Please design the shaft that carries 52 N m at 3,000 rpm, in either sense, from a motor coupling to the first planets of a track gearbox. It runs in oil without bearings, and the planets centre it. All positions count from the wall inside the coupling, which stops the shaft at that end.

- Coupling: internal spline, 16 teeth, module 1, 25 degrees, for 18 mm over the teeth, from 6.5 to 19 mm.
- Planets: three of 24 teeth, module 2, 25 degrees, at 36 mm radius, from 143.2 to 156.2 mm.
- Thrust pad: hard flat face at 161 mm, turning slowly the other way. Allow 0.7 mm of end float in all.
- Between coupling and planets the shaft runs through other parts, the narrowest with a 19 mm bore that ends at 141.6 mm.

The shaft is fitted from the pad's end, and the coupling can't be seen then. We can't grind tooth flanks. We build 600 a year.

A 36 mm centre distance with 24-tooth planets leaves 12 teeth for the sun. At 25 degrees that isn't undercut, the limit being 2 / sin² 25 = 11.2 teeth. So small a sun is best cut in one piece with its shaft.

I turn it from 16MnCr5 bar, hob both ends and carburise it. The flanks stay as hardened, so the sun's teeth are thinned by 0.08 mm for backlash.

- **Neck, 13 mm:** torsion is 16 x 52,000 / (π x 13³) = 121 MPa. It lies below the roots of both toothings, so the hobs run out freely, and it clears the 19 mm bore by 3 mm all round.
- **Spline, 18 mm over the teeth and 20 mm long:** it passes the bore and fills the coupling's spline wherever the shaft floats. A 3 mm chamfer helps it find its way in unseen.
- **Sun, 14.5 mm wide:** 1.5 mm more than the planets, which covers the shaft's own float.
- **Length, 160.3 mm:** this leaves the 0.7 mm. The nose that rubs on the pad is ground.

CAD program (build123d, mm):

```python
"""Input shaft. Its z = 0 is the end in the coupling, 0.35 mm off the coupling's wall at mid float.

COUPLING_AT, SHAFT_AT, SUN_1_AT and PAD_AT count from the gearbox's frame face, 41 mm to the motor's side of that wall;
WEB_AT counts from the coupling's motor end.
"""

import math
from build123d import *

MODULE = 2
PRESSURE = 25
BACKLASH = 0.08
Z_SUN_1 = 12
SHAFT_SPLINE = (1, 16, PRESSURE)
SHAFT_MAJOR = 18
SPLINE_PLAY = 0.06
COUPLING_AT = 3
WEB_AT = 34.5
WEB_T = 3.5
SHAFT_NECK, SHAFT_SPLINE_L, END_FLOAT = 13, 20, 0.35
PAD_AT = 202
SHAFT_AT = COUPLING_AT + WEB_AT + WEB_T + END_FLOAT
SHAFT_L = PAD_AT - END_FLOAT - SHAFT_AT
SUN_1_AT, SUN_1_W, NOSE_D = 183.8, 14.5, 17


def tip(teeth):
    return MODULE * (teeth + 2)


def C(size):
    return chamfer, size


def R(size):
    return fillet, size


SUN_1_FROM = SUN_1_AT - SHAFT_AT
SHAFT = [(0, 0), (SHAFT_MAJOR, 0, C(3)), (SHAFT_MAJOR, SHAFT_SPLINE_L), (SHAFT_NECK, SHAFT_SPLINE_L + 5), (SHAFT_NECK, SUN_1_FROM, R(2)),
         (tip(Z_SUN_1), SUN_1_FROM, C(0.5)), (tip(Z_SUN_1), SUN_1_FROM + SUN_1_W, C(0.5)), (NOSE_D, SUN_1_FROM + SUN_1_W, R(0.6)),
         (NOSE_D, SHAFT_L, C(1)), (0, SHAFT_L)]


def section(corners):
    """Half section of a turned piece."""
    with BuildSketch() as half:
        Polygon(*[(d / 2, z) for d, z, *_ in corners], align=None)
        for d, z, *edge in corners:
            for dress, size in edge:
                dress(half.vertices().sort_by_distance((d / 2, z, 0))[0], size)
    return Plane.XZ * half.sketch


def toothed(module, teeth, pressure, root, crest, thicker, rounded=0):
    """Involute outline with a tooth on +x; thicker is added to the tooth at the pitch circle, and the crest is rounded to that depth."""
    base = module * teeth / 2 * math.cos(math.radians(pressure))

    def involute(r):
        angle = math.acos(min(1, base / r))
        return math.degrees(math.tan(angle) - angle)

    def point(r, side, turn):
        half = 90 / teeth + math.degrees(thicker / (module * teeth)) + involute(module * teeth / 2) - involute(r)
        return Vector(r, 0).rotate(Axis.Z, turn + side * half)

    foot, top = max(base, root / 2), crest / 2 - rounded
    radii = [foot + (top - foot) * (k / 5) ** 1.5 for k in range(6)]
    with BuildSketch() as outline:
        with BuildLine():
            for turn in spaced(teeth):
                for side in (-1, 1):
                    Spline([point(r, side, turn) for r in radii])
                    if foot > root / 2:
                        Line(point(root / 2, side, turn), point(foot, side, turn))
                ThreePointArc(point(top, -1, turn), point(crest / 2, 0, turn), point(top, 1, turn))
                RadiusArc(point(root / 2, 1, turn), point(root / 2, -1, turn + 360 / teeth), -root / 2)
        make_face()
    return outline.sketch


def hobbed(module, teeth, pressure, thinner):
    """The gaps that a hob cuts."""
    with BuildSketch() as gaps:
        Circle(module * (teeth + 4) / 2)
        add(toothed(module, teeth, pressure, module * (teeth - 2.5), module * (teeth + 2.1), -thinner), mode=Mode.SUBTRACT)
    return gaps.sketch


def spaced(count, start=0):
    return [start + 360 * k / count for k in range(count)]


with BuildPart() as shaft:
    revolve(section(SHAFT), Axis.Z)
    extrude(hobbed(*SHAFT_SPLINE, SPLINE_PLAY), SHAFT_SPLINE_L + 5, mode=Mode.SUBTRACT)
    extrude(Pos(0, 0, SUN_1_FROM) * hobbed(MODULE, Z_SUN_1, PRESSURE, BACKLASH), SUN_1_W, mode=Mode.SUBTRACT)

result = shaft.part
```
